The wire feeder of a welding robot, about 5 kg with its valve, is assembled on the bench and then bolted to the arm as one unit. Design the base it is built on.

Zero is the rear right mounting screw, x forward and y left.
- Arm: two machined ribs with M6 threads at (0, 0), (0, 72), (159, 0), (159, 72).
- Feeder frame: M6 screws from above at (69, −50), (87, −50), (135, −50).
- Cable hook: M5 at (6, −32), (−8, −32).
- Gas valve: M4 at (20, 15), (20, 57).
- Two cable brackets: M4 at (172, 18), (172, 30) and (54, 95), (66, 95). Their feet reach x 183 and y 106.

Once it is on the arm, nobody can get at its underside. The arm moves fast, and cables pull on the hook. 1,500 a year.

Nuts are out, because the underside cannot be reached on the arm. Everything that stands on the plate therefore screws into it, and the thickness follows from the threads: 5 mm of S235 gives the frame's M6 screws five full turns. Aluminium would want a thicker plate for the same hold.

The piece is a flat rectangle, 208 by 200 mm with 8 mm corners. It runs 1 mm past one bracket's foot and 6 mm past the other's, so both stand fully on it. The screws in the ribs stand 159 mm apart, and at this thickness 5 kg hardly bends it.

Only the four mounting holes are plain, 6.6 mm for M6, and their screws go in from above. All holes are laser-cut, eleven are then tapped, and the plate is tumbled and painted.

The part in FreeCAD (millimetres):

```python
"""Feeder plate. The brief's zero, the rear right mounting screw, lies at (-72, -16) here, and z = 0 is the underside."""

import FreeCAD as App
import Part
from FreeCAD import Vector

CLEARANCE = {3: 3.4, 4: 4.5, 5: 5.5, 6: 6.6, 8: 9, 10: 11, 12: 13.5, 14: 15.5, 16: 18}

BRACKET_HOLE = 11
FEEDER_RIBS = (-72, 84)

FEEDER_PLATE = [(-96, -104), (112, -104), (112, 96), (-96, 96)]
FEEDER_PLATE_R = 8
FEEDER_PLATE_T = 5
FRAME_X = (-50, 128)
FEED_X = sum(FRAME_X) / 2
WIRE_Y = -66
HOOK_Y = (-72, -24)
VALVE_AT = (-52, 20)
FEEDER_BRACKETS = [(111, 8), (-12, 90)]  # the feeder's leads are tied to these
FEEDER_BRACKET_SCREWS = [
    *[(FEEDER_BRACKETS[0][0] - BRACKET_HOLE, FEEDER_BRACKETS[0][1] + y) for y in (-6, 6)],
    *[(FEEDER_BRACKETS[1][0] + x, FEEDER_BRACKETS[1][1] - BRACKET_HOLE) for x in (-6, 6)],
]
FEEDER_SCREWS = [(x, y) for x in (FEEDER_RIBS[0], FEEDER_RIBS[1] + 3) for y in (-16, 56)]
FRAME_SCREWS = [(FEED_X + x, WIRE_Y) for x in (-42, -24, 24)]
HOOK_SCREWS = [(x, sum(HOOK_Y) / 2) for x in (-66, -80)]
VALVE_SCREWS = [(VALVE_AT[0], VALVE_AT[1] + y) for y in (-21, 21)]


t = FEEDER_PLATE_T


def holes(points, d):
    """Cutters for holes of diameter d through the plate."""
    return [Part.makeCylinder(d / 2, t + 2, Vector(x, y, -1)) for x, y in points]


corners = [Vector(x, y, 0) for x, y in FEEDER_PLATE]
sheet = Part.Face(Part.makePolygon(corners + corners[:1])).extrude(Vector(0, 0, t))
sheet = sheet.makeFillet(FEEDER_PLATE_R, [e for e in sheet.Edges if e.BoundBox.ZLength > t / 2])

result = sheet.cut(Part.makeCompound(
    holes(FEEDER_SCREWS, CLEARANCE[6])
    + holes(FRAME_SCREWS, 6)
    + holes(HOOK_SCREWS, 5)
    + holes(VALVE_SCREWS, 4)
    + holes(FEEDER_BRACKET_SCREWS, 4)
))
Part.show(result)
```
